The outer arm of a bench robot carries motors, belts and a cable coil that hands must not touch. One light cover hides them. Origin: elbow axis at bench level; x toward the tool; mm.

- It stands on a cast rim at z 289: 63 radius round the elbow, 53.5 radius round x 273, bowed sides of 1,500 radius.
- Screws M3 × 30 rise through the rim at (39, ±58.2), (188, ±56.2), (320, 0), and reach 7 mm above it.
- A connector plate lies at z 456, with M3 threads at (20, ±29.5), (129, ±21). Its sockets, up to x 118, and a Ø54 swivel on the elbow axis stay open.
- Motors 40 square reach z 408 at x 98 and z 433 at x 160.
- At x 275 a shaft with a Ø38 collar moves between z 352 and 568.
- Must lift off upward. 5 to 40 °C, indoors. 1,200 a year.

A tall closed shape with a tube on its front suits a mould, and 1,200 a year pays for one. PC-ABS is tough and is coloured through, so it needs no paint. The wall is 2.8 mm. Every side leans inward as it rises, and the tube has 0.7° of draft, so the part leaves the mould in one pull.

The top stands at 460 mm and falls away toward the tool, still clear of the taller motor. The tube is 46 mm outside and 41 mm inside, which clears the collar by 1.5 mm. A window in the roof, 28 mm in radius round the swivel, leaves the sockets open.

The five lower screws need metal threads. Closed bosses along the leaning wall would be undercuts or thick lumps that sink the outer face. I mould open channels that grip a brass hexagon, 5 mm across flats, and bond it in. Each screw pulls its hexagon down onto the rim, so the bond carries only the cover.

CAD program (CadQuery, mm):

```python
"""Arm cover."""

import math
import cadquery as cq


def slope(degrees):
    return math.tan(math.radians(degrees))


def polar(r, degrees, x=0, y=0):
    return x + r * math.cos(math.radians(degrees)), y + r * math.sin(math.radians(degrees))


def both_sides(*points):
    return [(x, side * y) for x, y in points for side in ((1, -1) if y else (1,))]


def running_total(lengths):
    totals = [0]
    for length in lengths:
        totals.append(totals[-1] + length)
    return totals


CLEAR = {2.5: 2.9, 3: 3.4, 4: 4.5, 5: 5.5, 6: 6.6, 8: 9}
ARM = 275
SEAM = 289
ARM_REAR_R = 63
ARM_NOSE_X = 273
ARM_NOSE_R = 53.5
ARM_SIDE_R = 1500
COVER_SCREWS = both_sides((39, 58.2), (188, 56.2), (320, 0))
COVER_TOP, COVER_WALL, SLEEVE_TOP, SLEEVE_D, SLEEVE_BLEND_R, MOULD_DRAFT = 460, 2.8, 421, 46, 6, 0.7
COVER_ROWS = [  # height, rear tip, front tip, inset of the sides, length and fullness of the front end
    (SEAM, -63, 326.5, 0, 53.5, 2), (305, -62.5, 325.5, 0.5, 53, 2.05), (325, -61.5, 320, 1.5, 50, 2.2), (345, -60, 309.5, 3, 45, 2.6),
    (365, -58, 295, 4.5, 42, 3), (385, -56, 276.5, 7, 40, 3.4), (405, -53.5, 254, 10, 40, 3.6), (425, -50, 226, 13, 42, 3.6),
    (440, -46, 201, 16.5, 44, 3.6), (450, -42, 180, 20, 44, 3.6), (456, -37.5, 162, 23.5, 42, 3.8), (459, -34, 149, 27, 38, 4), (COVER_TOP, -31, 141, 29.5, 34, 4.4)]
WINDOW_R, WINDOW_HALF, WINDOW_END = 28, 24.5, 123
TOP_SCREWS = both_sides((20, 29.5), (129, 21))
INSERT_AF = 5
INSERT_PLAY = 0.25
COVER_BOSS_R = 4.3
COVER_BOSS_H = 112
BOSS_OPENING = 90
TOP_PLATE_Z = 456


def cones(points, r0, z0, r1, z1):
    """Upright bosses or cored holes, of radius r0 at z0 and r1 at z1."""
    cone = (
        cq.Workplane("XZ")
        .polyline([(0, z0), (r0, z0), (r1, z1), (0, z1)])
        .close()
        .revolve(360, (0, 0), (0, 1))
        .val()
    )
    return cq.Workplane("XY").pushPoints(points).eachpoint(lambda loc: cone.moved(loc))


def side_centre(x0, r0, x1, r1, side_r):
    a, b = side_r - r0, side_r - r1
    along = (a * a - b * b + (x1 - x0) ** 2) / (2 * (x1 - x0))
    return x0 + along, -math.sqrt(a * a - along * along)


def eased(rows, count):
    """Rows at even steps, on curves that pass through the given ones and never overshoot them."""
    steps = [math.dist(a[:4], b[:4]) for a, b in zip(rows, rows[1:])]
    rates = [[(v - u) / h for u, v in zip(a, b)] for a, b, h in zip(rows, rows[1:], steps)]
    slopes = [rates[0], *([2 * p * q / (p + q) if p * q > 0 else 0 for p, q in zip(a, b)] for a, b in zip(rates, rates[1:])), rates[-1]]
    ends, out = running_total(steps), []
    for i in range(count):
        s = i * ends[-1] / (count - 1)
        k = min(sum(end <= s for end in ends) - 1, len(steps) - 1)
        t, h = (s - ends[k]) / steps[k], steps[k]
        out.append([(1 + 2 * t) * (1 - t) ** 2 * a + t * (1 - t) ** 2 * h * p + t * t * (3 - 2 * t) * b + t * t * (t - 1) * h * q
                    for a, b, p, q in zip(rows[k], rows[k + 1], slopes[k], slopes[k + 1])])
    return out


def cover_ring(z, rear, front, inset, length, full):
    """Points round the cover at one height: a round back, bowed sides and a front that grows squarer as it rises."""
    cx, cy = side_centre(0, ARM_REAR_R, ARM_NOSE_X, ARM_NOSE_R, ARM_SIDE_R)
    x1, side_r = front - length, ARM_SIDE_R - inset
    half = [(-rear * c, (ARM_REAR_R - inset) * s) for c, s in (polar(1, a) for a in (180, 160, 140, 120, 100))]
    half += [(x, cy + math.sqrt(side_r ** 2 - (x - cx) ** 2)) for x in (x1 * f for f in (0.08, 0.28, 0.5, 0.72, 0.9))]
    for c, s in (polar(1, a) for a in (80, 64, 50, 38, 26, 13, 0)):
        k = (c ** full + s ** full) ** (-1 / full)
        half.append((x1 + length * k * c, (side_r - math.hypot(x1 - cx, cy)) * k * s))
    return [cq.Vector(x, y, z) for x, y in half] + [cq.Vector(x, -y, z) for x, y in half[-2:0:-1]]


def cover_skin(wall=0):
    """The cover's outer body, or with a wall the room inside it, which runs 1 past the seam."""
    rings = [cover_ring(*row) for row in eased(COVER_ROWS, 22)]
    spans = running_total((b - a).Length for a, b in zip(rings[8], rings[8][1:] + rings[8][:1]))

    def inward(i, j):
        if i == len(rings) - 1:
            return cq.Vector(0, 0, -wall)
        p = rings[i][j]
        around = (rings[i][(j + 1) % len(rings[i])] - p).normalized() + (p - rings[i][j - 1]).normalized()
        step = (rings[i + 1][j] - rings[max(i - 1, 0)][j]).cross(around).normalized() * -wall
        return cq.Vector(step.x, step.y, -1) if i == 0 else step

    if wall:
        rings = [[p + inward(i, j) for j, p in enumerate(ring)] for i, ring in enumerate(rings)]
    wires = [cq.Wire.assembleEdges([cq.Edge.makeSpline(ring, periodic=True, parameters=spans)]) for ring in rings]
    return cq.Workplane(obj=cq.Solid.makeLoft(wires))


def cover_window(z, depth):
    """The window's opening, which widens downward from z."""
    corner = 4
    join = math.sqrt(WINDOW_R ** 2 - WINDOW_HALF ** 2)
    return (
        cq.Workplane("XY")
        .moveTo(join, WINDOW_HALF)
        .threePointArc((-WINDOW_R, 0), (join, -WINDOW_HALF))
        .lineTo(WINDOW_END - corner, -WINDOW_HALF)
        .tangentArcPoint((WINDOW_END, corner - WINDOW_HALF), relative=False)
        .lineTo(WINDOW_END, WINDOW_HALF - corner)
        .tangentArcPoint((WINDOW_END - corner, WINDOW_HALF), relative=False)
        .close()
        .extrude(depth, taper=-1)
        .rotate((0, 0, 0), (1, 0, 0), 180)
        .translate((0, 0, z))
    )


def cover_outside():
    root = SLEEVE_TOP - 80
    return (
        cover_skin()
        .union(cones([(ARM, 0)], SLEEVE_D / 2, SLEEVE_TOP, SLEEVE_D / 2 + (SLEEVE_TOP - root) * slope(MOULD_DRAFT), root))
        .faces("%CONE").edges("%BSPLINE")
        .fillet(SLEEVE_BLEND_R)
    )


def insert_place(x, y):
    """On the seam, with its x toward the wall."""
    return cq.Location(cq.Vector(x, y, SEAM), cq.Vector(0, 0, 1), math.copysign(90, y) if y else 0)


def cover_boss():
    """Holds its insert by all six flats, and runs up until the leaning wall takes it in; a web of steel in the slit carries its long core."""
    corner_r = (INSERT_AF + INSERT_PLAY) / 2 / math.cos(math.radians(30))
    hexagon = [polar(corner_r, a) for a in range(0, 360, 60)]
    slit = [(-0.5, 0), polar(10, 180 - BOSS_OPENING / 2, -0.5), polar(10, 180 + BOSS_OPENING / 2, -0.5)]
    profile = cq.Sketch().polygon(hexagon + hexagon[:1]).polygon(slit + slit[:1]).clean()
    core = cq.Workplane("XY").placeSketch(profile).extrude(COVER_BOSS_H, taper=0.5)
    return (
        cq.Workplane("XY")
        .center(4, 0)
        .slot2D(8 + 2 * COVER_BOSS_R, 2 * COVER_BOSS_R)
        .extrude(COVER_BOSS_H, taper=-0.5)
        .cut(core)
    )


def cover_room():
    bore, root = SLEEVE_D / 2 - COVER_WALL + 0.3, SLEEVE_TOP - 85
    room = (
        cover_skin(COVER_WALL)
        .union(cones([(ARM, 0)], bore, SLEEVE_TOP + 1, bore + (SLEEVE_TOP - root) * slope(MOULD_DRAFT), root))
        .faces("%CONE").edges("%BSPLINE")
        .fillet(SLEEVE_BLEND_R + COVER_WALL)
    )
    boss = cover_boss().val()
    for point in COVER_SCREWS:
        room = room.cut(cq.Workplane(obj=boss.moved(insert_place(*point))))
    return (
        room
        .cut(cones(TOP_SCREWS, 3.8, TOP_PLATE_Z, 4, COVER_TOP))
        .union(cover_window(COVER_TOP + 1, COVER_TOP + 2 - TOP_PLATE_Z))
        .union(cones(TOP_SCREWS, CLEAR[3] / 2, COVER_TOP + 1, CLEAR[3] / 2 + 0.1, TOP_PLATE_Z - 1))
    )


result = cover_outside().cut(cover_room())
```
